A carriage travels from -43 to +196.9 mm. This flag moves with it and trips three fixed inductive sensors.

- Sensors: 12 mm wide along the travel, range 4 mm on steel, centred at -52, 0 and +208.9 mm. Each switches when the flag's edge reaches its centre.
- The first must switch 3 mm before the front end of travel. The last must stay clear while the carriage works at +190 mm.
- The sensors' active area lies 18.7 to 34.7 mm below the carriage's underside.
- That underside has two M4 threads, 20 mm sideways from the sensors' faces and 6 mm either side of the flag's centre.
- The gap to the sensors is 2 mm and must be adjustable.
- Speed 300 mm/s, no load.
- Ten a year.

The sensors settle the width. To switch 3 mm early at the front, the flag must reach 12 mm from its centre. At +190 mm it may reach 12.9 mm before it meets the last sensor's edge. It is 24 mm wide, which leaves 0.9 mm there. The last sensor then switches at 208.9 - 12 = +196.9 mm, the very end of travel, with nothing in hand: it can mark that end but not stop the carriage short of it.

It hangs 36 mm down and so covers the whole active area. A 28 mm leg, bent at a right angle, lies against the carriage. Its two slots are 8.5 x 4.5 mm and let the gap move 2 mm either way.

The material must be steel, because an inductive sensor sees aluminium at only a fraction of its range. Galvanised sheet, 1.9 mm thick, needs no paint. It is cut by laser and bent once.

The part in FreeCAD (millimetres):

```python
"""Transfer dog: the flag, laid on the face that looks at the sensors (z = 0).

In use +X points down and the travel runs along Y. The leg's outer face, at x = -18, lies against the carriage's underside.
"""

import math

import FreeCAD as App
import Part
from FreeCAD import Vector

SHEET = 1.9
CLEAR = {3: 3.4, 4: 4.5, 5: 5.5, 6: 6.6, 8: 9}  # ISO 273, medium
DOG_WIDTH = 24
DOG_LEG = 28
DOG_HOLES = [(-6, 18), (6, 18)]
DOG_SLOT = 8.5
TRANSFER_DOG = 36


def folded(length, width, t, height):
    """A sheet on z = 0 with a flange bent up at its -x side."""
    x, y = length / 2, -width / 2
    bend = Vector(-x + 2 * t, y, 2 * t)
    diagonal = Vector(-math.sqrt(0.5), 0, -math.sqrt(0.5))

    p1 = Vector(x, y, 0)
    p2 = Vector(bend.x, y, 0)
    p3 = Vector(-x, y, bend.z)
    p4 = Vector(-x, y, height)
    p5 = Vector(-x + t, y, height)
    p6 = Vector(-x + t, y, bend.z)
    p7 = Vector(bend.x, y, t)
    p8 = Vector(x, y, t)
    profile = Part.Wire([
        Part.LineSegment(p1, p2).toShape(),
        Part.Arc(p2, bend + diagonal * (2 * t), p3).toShape(),
        Part.LineSegment(p3, p4).toShape(),
        Part.LineSegment(p4, p5).toShape(),
        Part.LineSegment(p5, p6).toShape(),
        Part.Arc(p6, bend + diagonal * t, p7).toShape(),
        Part.LineSegment(p7, p8).toShape(),
        Part.LineSegment(p8, p1).toShape(),
    ])
    return Part.Face(profile).extrude(Vector(0, width, 0))


def slot(x, y, z, overall, width, depth):
    """A slot along Z, centred on (x, y, z) and cut towards +X."""
    r = width / 2
    h = overall / 2 - r
    p1 = Vector(x, y + r, z - h)
    p2 = Vector(x, y + r, z + h)
    p3 = Vector(x, y - r, z + h)
    p4 = Vector(x, y - r, z - h)
    profile = Part.Wire([
        Part.LineSegment(p1, p2).toShape(),
        Part.Arc(p2, Vector(x, y, z + h + r), p3).toShape(),
        Part.LineSegment(p3, p4).toShape(),
        Part.Arc(p4, Vector(x, y, z - h - r), p1).toShape(),
    ])
    return Part.Face(profile).extrude(Vector(depth, 0, 0))


length = TRANSFER_DOG

flag = folded(length, DOG_WIDTH, SHEET, DOG_LEG)
for y, z in DOG_HOLES:
    flag = flag.cut(slot(-length / 2, y, z, DOG_SLOT, CLEAR[4], SHEET))

result = flag
Part.show(result)
```
